A crawler's front idler slides in a welded box, and this piece closes the box's top and keeps its sides from spreading. Take the idler's axis, as it stands with a new track, as datum, with x to the rear. The side plates are 8 mm thick, with inner faces 59 mm either side of the wheel's centre plane and top edges 60 mm above the axis. They end at x = 187, and a cross plate 120 mm high joins them from x = 181 to 196. Only the inner side plate is welded to the chassis. The idler has a radius of 121 mm and a rim 22 mm wide, and moves from 20 mm forward to 45 mm back. The track's guide horns pass 93 mm above the axis and may sag by 10 mm. Track tension puts up to 6 kN on the cross plate. Mud gets everywhere. Yearly need: 400.

The idler is taller than the box, so the top has to be a fork round it. At the height of the side plates' edges the rim reaches 105 mm from its axis. With the idler fully back that is x = 150, so the gap ends at x = 156. It is 76 mm wide, which leaves 27 mm beside the rim.

The plate runs from x = -7 to 187 and is 134 mm wide, flush with the outsides of the side plates. That leaves two legs 29 mm wide and a bridge 31 mm long at the rear. In 6 mm S355, even the whole 6 kN as a straight pull through the two legs is only 17 MPa. Bending counts for more, since the box hangs on its inner side plate: the 6 kN in the middle of the cross plate has a lever of 38 mm to the gap's side, which makes 228 N m. The bridge and the cross plate, welded together, have a section modulus of 3150 mm³ at the gap's edge, so the stress there is 72 MPa, a fifth of the yield strength. The top face lies 66 mm above the axis, 17 mm below a sagging horn.

A flat laser-cut blank does all this. The gap's inner corners have a 22 mm radius, because the fork would crack there first, and the outer corners have 3 mm.

The part in CadQuery (millimetres):

```python
"""Guide top. x = 0 is at the idler's axis and y = 0 in the wheel's centre plane; z = 0 is the underside, 60 mm above the axis."""

import cadquery as cq

IDLER_R = 121
TENSION = (-45, 20)  # the idler goes back to let the track's horns over its rim, and forward as the track wears
GUIDE_T = 8
GUIDE_IN = 59
GUIDE_TOP_T, GUIDE_TOP_FRONT, GUIDE_TOP_GAP, GUIDE_TOP_CORNER = 6, -7, (163, 76), 22
BRIDGE_AT = IDLER_R + 3
BRIDGE_T = 12
GUIDE_BACK_AT = BRIDGE_AT + BRIDGE_T - TENSION[0]
GUIDE_REAR = GUIDE_BACK_AT + 6

length, width = GUIDE_TOP_GAP
gap = (
    cq.Workplane("XY", origin=(GUIDE_TOP_FRONT, 0, 0))
    .rect(2 * length, width)
    .extrude(GUIDE_TOP_T)
    .edges("|Z")
    .fillet(GUIDE_TOP_CORNER)
)
top = (
    cq.Workplane("XY", origin=(GUIDE_TOP_FRONT, 0, 0))
    .box(GUIDE_REAR - GUIDE_TOP_FRONT, 2 * (GUIDE_IN + GUIDE_T), GUIDE_TOP_T, centered=(False, True, False))
    .cut(gap)  # the idler stands through it
    .edges("|Z and (<X or >X)")
    .fillet(3)
)

result = top
```
